A toy's plug connects each core of a flat lead to a fixed blade, with no soldering or stripping. One contact does this for one core; 200,000 a year are needed.

Datum: the plug's underside at the blade's centre, z up.
- The blade is 0.5 mm thick and 1.2 mm wide, and rises to z = 2.3. It is plugged and unplugged by hand.
- The contact sits in a plastic floor whose top is at z = 5.4. The slot there is 2.54 mm long and 0.8 mm deep; it is 0.5 mm wide over its middle 2 mm and 0.4 mm wide at its two ends. Below that only the middle goes on, 0.5 mm wide and 2 mm long.
- The insulated core, 1.3 mm across, lies along the slot on the floor. A cap presses it down to z = 5.4.
- Cores are 1.5 mm apart, and neighbours must not touch.
- Current is 0.3 A, and up to 0.85 A when the motor stalls. Grip about 1 N.

A flat blank does both jobs, so nothing is bent: I stamp the fork from 0.4 mm phosphor bronze and tin it. On edge in its slot it takes only 0.4 mm of the 1.5 mm pitch.

Two prongs hang from a crossbar, each 0.4 mm wide and about 3.8 mm long to the throat. The throat is 0.36 mm, so the 0.5 mm blade opens each prong by 0.07 mm. With a stiffness of 3 × 110,000 × 0.00213 / 3.8³ = 13 N/mm, that gives 0.9 N. The bending stress is 0.9 × 3.8 / 0.0107 = 320 MPa, which hard-rolled bronze carries. Below the throat the mouth widens to 1 mm and leads the blade in.

Above, two points rise 1 mm from the crossbar. The core's centre lies 0.65 mm up, so they go through the insulation and well into the strands when the cap is pressed on.

The crossbar is 2.6 mm long, 0.06 mm more than its slot, and stays put during assembly.

The model, in build123d:

```python
"""Plug contact. Two springy prongs grip the blade with about 1 N; two points pierce one core of the lead.

Drawn flat: x runs along the core, y is the height above the plug's underside (the brief's z), and z is the thickness, with the blade's centre at z = 0.2.
"""

from build123d import *

FORK_T, FORK_W, FORK_BACK, PRONG, THROAT, POINT = 0.4, 2.6, 0.8, 0.4, 0.36, 0.1
PLUG_FLOOR = (3.9, 5.4)
PLUG_ROOF = 6.4


def outline(points, plane=Plane.XY):
    """A face through corner points, which looks along the plane's normal."""
    turn = sum(a[0] * b[1] - a[1] * b[0] for a, b in zip(points, points[1:] + points[:1]))
    with BuildSketch(plane) as face:
        Polygon(*(points if turn > 0 else points[::-1]), align=None)
    return face.sketch


def fork_outline():
    low, over = 0.3, PLUG_FLOOR[1]
    root, side = over - FORK_BACK, 2 * PRONG
    half = [(PRONG, root), (PRONG, low + 1), (THROAT / 2, low + 0.6), (THROAT / 2, low + 0.45), (PRONG + 0.1, low), (side, low), (side, root), (FORK_W / 2, root), (FORK_W / 2, over), (side + POINT, PLUG_ROOF), (side, PLUG_ROOF), (PRONG, over)]
    return half + [(-x, y) for x, y in half[::-1]]


with BuildPart() as part:
    extrude(outline(fork_outline()), FORK_T)

result = part.part
```
